- Finger pad for the metal tab of a hot rotary damper.
- Datum: the bend where the tab leaves the damper's rim, 35 mm from the pivot. From there the tab rises at 45 degrees.
- Tab: stainless, 11 wide, 0.8 thick, 13 long. Each edge has a barb 0.8 deep, between 6.5 and 10.5 mm from the bend.
- Keep the first 4 mm of the tab free.
- The nearest fixed neighbour is 51 mm from the pivot.
- A finger pushes it sideways with up to 15 N. It must not slide off, and is fitted once, by hand.
- The lid below reaches 200 C; smoke and rain.
- Required: 100,000 a year.

Silicone stands the lid's heat, insulates the finger and stretches enough to go on without glue. The pad is compression-moulded as a plain block, 14.5 long, 18.5 wide and 5 thick, with 0.8 mm chamfers.

Its pocket is 9 mm deep, so the pad stops with 4 mm of tab bare. At 10 x 0.7 mm the pocket is 1 mm narrower and 0.1 thinner than the tab. The rubber is therefore always stretched and closes into the barbs. About 2 mm of silicone covers each face of the tab and 4 mm each edge, where the finger pushes.

At 45 degrees the far end comes to about 50 mm from the pivot, just inside the nearest neighbour.

The model, in OpenSCAD:

```openscad
// Tab cap. Silicone pad, stretched over the disc's tab; its mouth lies at z = 0.

$fn = 96;

TAB_W = 11;
CAP_L = 14.5;
CAP_W = 18.5;
CAP_T = 5;
CAP_EDGE = 0.8;
TAB_IN = 9;
POCKET_T = 0.7;
CAP_STRETCH = 1;

eps = 0.01;

// Centred box with all its edges chamfered by c
module chamfered_box(size, c) {
    hull() {
        cube(size - [0, 2 * c, 2 * c], center = true);
        cube(size - [2 * c, 0, 2 * c], center = true);
        cube(size - [2 * c, 2 * c, 0], center = true);
    }
}

module pocket() {
    width = TAB_W - CAP_STRETCH;
    translate([-POCKET_T / 2, -width / 2, -eps])
        cube([POCKET_T, width, TAB_IN + eps]);
}

module cap() {
    difference() {
        translate([0, 0, CAP_L / 2])
            chamfered_box([CAP_T, CAP_W, CAP_L], CAP_EDGE);
        pocket();
    }
}

cap();
```
